In the icosahedral cage of a tumbling robot, this piece joins five aluminium tubes of 12 mm outside diameter, whose axes meet in one point (the datum), 58.3° from the inward axis and 72° apart round it, and whose ends stop 14 mm from that point. Along the same axis runs an M4 eye bolt: its shoulder rests 7 mm inward, its eye, 14 mm outside and of 3 mm wire, is centred 14 mm inward, and its shank ends 13 mm outward, where it must stand clear of a 22 × 1.2 mm washer and a 5 mm high nut to serve as a foot. A 0.5 m fall on to stone pulls on a tube with an estimated 750 N, a spring pulls on the eye with 55 N, the robot works outdoors at 0 to 40 °C, and 24 pieces are needed a year.

Five sockets that spread from one point leave no simple way to part a mould, and 24 a year wouldn't pay for one. I sinter the piece in PA12, which needs no supports.

Each tube is bonded in. The socket is bored 12.4 mm, for 0.2 mm of epoxy all round, and is 22 mm deep: 829 mm² carry 750 N at 0.9 MPa. A 0.4 mm chamfer leads the tube in. At 15 mm outside, the socket's wall is 1.3 mm and its section 56 mm², so the same pull gives 13 MPa, well below the nylon's strength.

The outside is cut flat 3 mm beyond the datum as the washer's seat. Washer and nut then end at 9.2 mm and leave 3.8 mm of bolt as the foot. Inside, a 14.4 mm round recess ends at the bolt's shoulder and gives the eye room between the sockets. The bolt passes through a 4.5 mm hole.

CAD program (CadQuery, mm):

```python
"""Corner."""

import math
import cadquery as cq

SOCKET_D = 15
SOCKET_REACH = 36
SOCKET_BORE = 12.4
SOCKET_FLOOR = 14
CORNER_TOP = 3  # washer seat, above the corner's centre
CORNER_UNDER = 7  # eye bolt seat, below it
BOLT_D = 4
RING_R, RING_WIRE, RING_RISE = 5.5, 3, 7
LEAD_IN = 0.4
PHI = (1 + math.sqrt(5)) / 2
SOCKET_ANGLE = math.degrees(math.atan(PHI))  # from the corner's inward axis


def in_socket(body, k):
    """Turn a body from the z axis onto the axis of socket k."""
    return body.rotate((0, 0, 0), (0, 1, 0), 180 - SOCKET_ANGLE).rotate((0, 0, 0), (0, 0, 1), 72 * k)


socket = cq.Workplane("XY", origin=(0, 0, 1)).circle(SOCKET_D / 2).extrude(SOCKET_REACH - 1)
bore = (
    cq.Workplane("XZ")
    .polyline(
        [
            (0, SOCKET_FLOOR),
            (SOCKET_BORE / 2, SOCKET_FLOOR),
            (SOCKET_BORE / 2, SOCKET_REACH - LEAD_IN),
            (SOCKET_BORE / 2 + LEAD_IN, SOCKET_REACH),
            (0, SOCKET_REACH),
        ]
    )
    .close()
    .revolve(360, (0, 0), (0, 1))
)

corner = (
    cq.Workplane("XY", origin=(0, 0, CORNER_TOP))
    .circle(SOCKET_D / 2 + 1)
    .extrude(-(CORNER_TOP + CORNER_UNDER))
)
for k in range(5):
    corner = corner.union(in_socket(socket, k))
corner = corner.cut(
    cq.Workplane("XY", origin=(0, 0, CORNER_TOP)).circle(2 * SOCKET_REACH).extrude(SOCKET_REACH)
)
for k in range(5):
    corner = corner.cut(in_socket(bore, k))
corner = corner.cut(
    cq.Workplane("XY", origin=(0, 0, -CORNER_UNDER))
    .circle(RING_R + RING_WIRE / 2 + 0.2)
    .extrude(-(RING_RISE + 1))
)  # seat of the eye bolt
corner = corner.cut(cq.Workplane("XY").circle(BOLT_D / 2 + 0.25).extrude(SOCKET_REACH, both=True))

result = corner
```
